Design the moving half of the right friction hinge in a folding screen. Screen upright; datum on the hinge axis: x from the screen's middle, y backward, z up.

- Pin 6 mm; bronze washers, 12 outside and 6.4 bore, clamp the leaf with 3.4 kN. The outer washer's face is at x 156.2.
- Hinge torque 4 N m, to be led into the lid's side wall.
- Lid back: inner face y 12.3, M3 screws at x 172.5 and 190.5, z 9.
- Lid side: inner face x 214.2, M3 screws at y 2.5, z 20 and 70.
- Stop: the fixed leaf, x 157 to 160, has an edge running backward from the axis, sloping down 15 degrees, 12 long. The screen must stop there, leaning back 15 degrees.
- Display module above z 89; front sheet at y -6.3.

3,000 a year, indoors.

The torque starts at the pin and has to end in a wall 58 mm further out, so the leaf is a channel: an eye plate, a foot along the lid's back and an outer wall along its side. Thin sheet would flex and make the screen bounce; I use S355, 3 mm, laser cut and bent at a radius of one thickness.

The eye has a 6 mm radius, as large as the washers, and a 6.2 bore. Under 3.4 kN the washers press it at about 42 MPa. Nickel plating keeps those faces flat and hard where paint would creep.

The side screws are 50 mm apart, so 4 N m loads them with only 80 N each. That spacing sets the height of 78, still 11 below the display. All four holes are tapped M3 in the full thickness.

The foot's lower edge lies level with the hinge axis. When the lid leans back 15 degrees it lands along the sloping stop, so no extra stop piece is needed.

The model, in OpenSCAD:

```openscad
// Right lid leaf. A channel inside the lid, which leads the torque out to the bezel's side wall.

$fn = 96;
eps = 0.01;

T = 1.2;
FIT = 0.3;  // room for coat and bending where one sheet lies inside another
BACK = 13.5;
PANEL = [430.4, 254.6, 10.9];
PANEL_FIT = 0.5;  // the module may be 0.5 off its size; shims under its screws are picked to suit
LID_X = PANEL[0] / 2 + PANEL_FIT + T;
EDGE_Y = 2.5;
HINGE_X = 160;
EYE = 6;
PIN_D = 6;
FRICTION_T = 0.8;
LEAF_T = 3;
LID_LEAF_HOLES = [172.5, 190.5];
LID_LEAF_H = 78;
PIN_PLAY = 0.2;
LID_LEAF_X = HINGE_X - LEAF_T - FRICTION_T;

SIDE_SCREWS = [for (z = [20, 70]) [EDGE_Y, z]];  // through bezel and back into the lid leaf
HINGE_SCREWS = [for (x = LID_LEAF_HOLES) [x, 9]];

plate = LID_LEAF_X - LEAF_T / 2;
foot = BACK - T - LEAF_T / 2;
wall = LID_X - 2 * T - FIT - LEAF_T / 2;
half = LEAF_T / 2;

// Area within the bends, from y up to the foot; r is the bend radius
module bend_outline(r, y) {
    hull()
        for (x = [plate - half + 2 * LEAF_T, wall + half - 2 * LEAF_T]) {
            translate([x, foot + half - 2 * LEAF_T]) circle(r);
            translate([x - r, y]) square([2 * r, 1]);
        }
}

module channel() {
    linear_extrude(LID_LEAF_H)
        difference() {
            bend_outline(2 * LEAF_T, -3);
            bend_outline(LEAF_T, -3 - eps);
            // the plate side ends inside the leaf's plate
            translate([plate - half - eps, -3 - eps])
                square([LEAF_T + 2 * eps, EYE - 1 + 3 + eps]);
        }
}

module leaf() {
    translate([LID_LEAF_X - LEAF_T, 0, 0])
        rotate([90, 0, 90])
            linear_extrude(LEAF_T) {
                polygon([[-4.5, 0], [EYE, 0], [EYE, LID_LEAF_H], [-3, LID_LEAF_H]]);
                circle(EYE);
            }
    channel();
}

module pin_hole() {
    translate([plate, 0, 0])
        rotate([0, 90, 0])
            cylinder(h = 2 * LEAF_T, d = PIN_D + PIN_PLAY, center = true);
}

module side_taps() {
    for (p = SIDE_SCREWS)
        translate([wall, p[0], p[1]])
            rotate([0, 90, 0])
                cylinder(h = 2 * LEAF_T, d = 3, center = true);
}

module hinge_taps() {
    for (p = HINGE_SCREWS)
        translate([p[0], foot, p[1]])
            rotate([90, 0, 0])
                cylinder(h = 2 * LEAF_T, d = 3, center = true);
}

difference() {
    leaf();
    pin_hole();
    side_taps();
    hinge_taps();
}
```
